- A small shelf on top of a robot's column. The camera neck stands on it, next to the neck's power hub.
- Datum: the neck's axis, on the shelf's underside; x toward the hub.
- Below: an aluminium plate, 140 × 90 mm, centred, with M4 threads at (±60, ±30). The shelf must lie flat on it.
- Above: the neck's round foot, 100 mm across. It takes 2.9 mm tapping screws from below on an 88 mm circle, at 30°, 150° and 270°.
- Hub: 44 × 40 mm, centred at x = 122, with M3 threads at x = 107 and 137.
- Two leads, 6 and 3 mm thick, come up beside the hub at (118, 42).
- Load: 2 kg, and 3.5 N m of tilting moment from the neck.
- Dry rooms; users will screw things to it. Two a year.

Two of the neck's feet stand above the aluminium plate and the third at its edge, so the shelf is mostly squeezed and hardly bent. Plywood of 6 mm is enough, insulates the hub's underside, and takes a user's wood screw wherever it overhangs the plate.

It is routed with the underside up, because the only stepped holes are there. The neck's screw heads are 2.4 mm high and sit in pockets 7 mm across and 3 mm deep. Without these the shelf would rock on the heads. The 3 mm of wood left under each head carries about 3.5 / 0.066 = 53 N when the neck leans.

The outline runs from x = −135 to 165 and is 170 mm wide, tapered to both ends and rounded by 20 mm. The longer end carries the hub and a 12 mm hole for the two leads.

CAD program (build123d, mm):

```python
"""Neck deck."""

import math
from types import SimpleNamespace as Sizes
from build123d import *

CLEAR = {2: 2.4, 2.5: 2.9, 3: 3.4, 4: 4.5, 5: 5.5, 6: 6.6, 8: 9}
NECK_DECK = ((-135, 165), 170, 6)
NECK = Sizes(d=100, base=62, table=67, upper=200, offset=50, fore=200, tube=20, socket=26, bridge=34, wall=3.5, pair=21, roll=61)
DOWN = (Align.CENTER, Align.CENTER, Align.MAX)


def sin(degrees):
    return math.sin(math.radians(degrees))


def cos(degrees):
    return math.cos(math.radians(degrees))


def turn(point, degrees):
    """A point of the plane, turned about the origin."""
    return point[0] * cos(degrees) - point[1] * sin(degrees), point[0] * sin(degrees) + point[1] * cos(degrees)


def around(circle, z, angles, flip=False):
    """Places on a bolt circle; angles may be a count."""
    angles = [(k + 0.5) * 360 / angles for k in range(angles)] if isinstance(angles, int) else angles
    return [Pos(*turn((circle / 2, 0), a), z) * Rot(180 * flip, 0, 0) for a in angles]


def outline(plane, *corners, radius=0):
    with BuildSketch(plane) as sketch:
        with BuildLine():
            Polyline(*corners, close=True)
        make_face()
        if radius:
            fillet(sketch.vertices(), radius)
    return sketch.sketch


def drill(places, d, depth):
    with Locations(*places):
        Cylinder(d / 2, depth, align=DOWN, mode=Mode.SUBTRACT)


DECK_SCREWS = [Pos(x, y, 0) for x, y in ((-60, -30), (60, 30), (-60, 30), (60, -30))]
NECK_FEET = around(NECK.d - 12, 0, (30, 150, 270), flip=True)
NECK_HUB, HUB_LEAD = Pos(122, 0, 0), (118, 42)
HUB_FEET = [Pos(x, 0, 0) * Rot(180, 0, 0) for x in (-15, 15)]

(left, right), width, t = NECK_DECK
y = width / 2
with BuildPart() as part:
    extrude(outline(Plane.XY, (left, -25), (left / 2, -y), (right / 2, -y), (right, -25), (right, 25), (right / 2, y), (left / 2, y), (left, 25), radius=20), t, dir=(0, 0, 1))
    drill([Pos(0, 0, t) * p for p in DECK_SCREWS], CLEAR[4], t)
    drill(NECK_FEET, 7, 3)
    drill(NECK_FEET, 3.2, t)
    drill([NECK_HUB * p for p in HUB_FEET], CLEAR[3], t)
    drill([Pos(*HUB_LEAD, t)], 12, t)

result = part.part
```
